Rain must not enter the hollow shaft of an outdoor camera head. Each end of the shaft opens into an 18.4 mm hole in a steel hub, and a flat cap of 1 mm aluminium sheet covers it. Round the hole the hub has a recess 25 mm across and 1 mm deep, measured from the face on which the cap lies.

Provide the seal for that recess. Two M3 screws, 34 mm apart, pull the cap flat on the hub, and the thin sheet must not bow between them. Installers take the cap off to set travel limits and put it back, so the seal has to survive that and must not drop into the hole. Nothing turns against it. 10,000 a year.

Thin sheet on two screws can press only lightly, so the seal must be soft. I use closed-cell foam, which does not soak up water and springs back when the cap comes off. A flat ring is cut from sheet on a steel-rule die, with no mould to pay for.

The ring is 1.5 mm thick in a 1 mm recess. With the cap down flat it is squeezed by a third, and the metal faces set that squeeze however hard the screws are driven.

Its outside is 24.8 mm, so it drops into the 25 mm recess without buckling. The bore is 18.6 mm, just wider than the hole, so no edge hangs in the screwdriver's way. That leaves a sealing band 3.1 mm wide.

The model, in build123d:

```python
"""Cap gasket. It keeps rain out of the hollow shaft."""

from build123d import *

CAP_GASKET = (18.6, 24.8, 1.5)


def outline(points, radius=0):
    with BuildSketch() as plan:
        area = sum(a[0] * b[1] - a[1] * b[0] for a, b in zip(points, [*points[1:], points[0]]))
        Polygon(*(points if area > 0 else points[::-1]), align=None)
        if radius:
            fillet(plan.vertices(), radius)
    return plan.sketch


def turned(profile):
    """A profile of (radius, z) revolved about z."""
    with BuildPart() as body:
        with BuildSketch(Plane.XZ):
            add(outline(profile))
        revolve(axis=Axis.Z)
    return body.part


def ring(bore, outside, height, edge=0):
    a, b = bore / 2, outside / 2
    if not edge:
        return turned([(a, 0), (b, 0), (b, height), (a, height)])
    return turned([(a, 0), (b - edge, 0), (b, edge), (b, height - edge), (b - edge, height), (a, height)])


with BuildPart() as gasket:
    add(ring(*CAP_GASKET))

result = gasket.part
```
